Inside each front wheel hub of a small survey cart, two 12 x 28 x 8 mm sealed ball bearings sit flush with the ends of the 84 mm long hub, against shoulders. A locknut on the 12 mm axle clamps their inner rings with about 5 kN, and this part must pass that force from ring to ring so that the balls are not squeezed. The inner rings are 17.1 mm across at their shoulders, and the hub between the bearings is bored 18 mm and turns. Damp gets in over the years. We need 4 a year.

Between the inner rings there is 84 − 2 x 8 = 68 mm, and this length decides whether the bearings run free. The sleeve is therefore turned and parted off, and the parted end is then faced to length.

It is 15.5 mm outside, so it touches only the inner rings and clears the turning hub by 1.25 mm all round. The 12.2 mm bore slides over the axle. With 0.3 mm chamfers the end faces run from 12.8 to 14.9 mm, an area of 46 mm². The clamp then presses with 5,000 / 46 = 109 MPa, which stainless 303 bears without yielding. It also needs no coating, which would alter the length.

The part in CadQuery (millimetres):

```python
"""Inner spacer."""

import cadquery as cq

AXLE_D = 12
HUB_L = 84


def spacer(d, length):
    return (
        cq.Workplane("XY")
        .circle(d / 2)
        .circle((AXLE_D + 0.2) / 2)
        .extrude(length)
        .edges("%CIRCLE")
        .chamfer(0.3)
    )


result = spacer(15.5, HUB_L - 16)
```
